Four power stages on a fogger's circuit board give off up to 19 W together, and this piece, under the board, passes that heat to the air. The board is 1.6 mm thick, with a 0.5 mm thermal pad beneath it and M3 x 8 screws from above at ±52 mm across and ±15 mm along from its middle; a plastic floor lies 46.5 mm under it. A fan draws room air lengthwise from a duct 118 mm wide, whose mouth is 31 mm behind the board's middle. Count on 10 W/m²K at the surfaces and keep the rise under 40 K; 500 are needed each year.

The air comes straight from one side, so straight fins along its path will do, and those come ready in an extrusion. I saw 60 mm lengths of a 6063-T6 profile 114 mm wide, which fits the duct's width and ends 1 mm before its mouth.

Fifteen fins, 37 mm high and 2 thick, stand 8 mm apart. Their sides give 15 × 2 × 37 × 60 = 66,600 mm², so the rise is 19 / (0.067 × 10) = 28 K, still to be tested. With the 5 mm base and the pad, the fins end 4 mm above the floor, and most of the air has to go between them.

The four M3 holes are tapped through the base in the gaps between fins. After board and pad, 5.9 mm of each screw is left, so it fills the thread and its tip comes out in free air.

The part in build123d (millimetres):

```python
"""Heat sink."""

from build123d import *

SIDES = (1, -1)  # left, right
SINK_W = 114
SINK_L = 60
SINK_BASE = 5
FIN_H = 37
FIN_T = 2
FIN_PITCH = 8
SINK_SCREWS = [(s * 52, t * 15) for s in SIDES for t in SIDES]


def outline(*points):
    """A polygon of (x, y) or (x, y, corner radius)."""
    if sum(a[0] * b[1] - a[1] * b[0] for a, b in zip(points, points[1:] + points[:1])) < 0:
        points = points[::-1]
    with BuildSketch() as shape:
        Polygon(*[p[:2] for p in points], align=None)
        for x, y, radius in (p for p in points if any(p[2:])):
            fillet(shape.vertices().sort_by_distance((x, y, 0))[0], radius)
    return shape.sketch


def sink_section():
    """Fins down, under the board's power stages."""
    count = int((SINK_W - FIN_T) / FIN_PITCH) + 1
    fins = [(x + dx, z) for x in (k * FIN_PITCH - SINK_W / 2 for k in range(count))
            for dx, z in ((0, -SINK_BASE), (0, -SINK_BASE - FIN_H), (FIN_T, -SINK_BASE - FIN_H), (FIN_T, -SINK_BASE))]
    return [(SINK_W / 2, 0), (-SINK_W / 2, 0), *fins[1:-1]]


with BuildPart() as sink:
    extrude(Plane.XZ * outline(*sink_section()), amount=SINK_L / 2, both=True)
    with Locations(*SINK_SCREWS):
        Hole(3 / 2, SINK_BASE)

result = sink.part
```
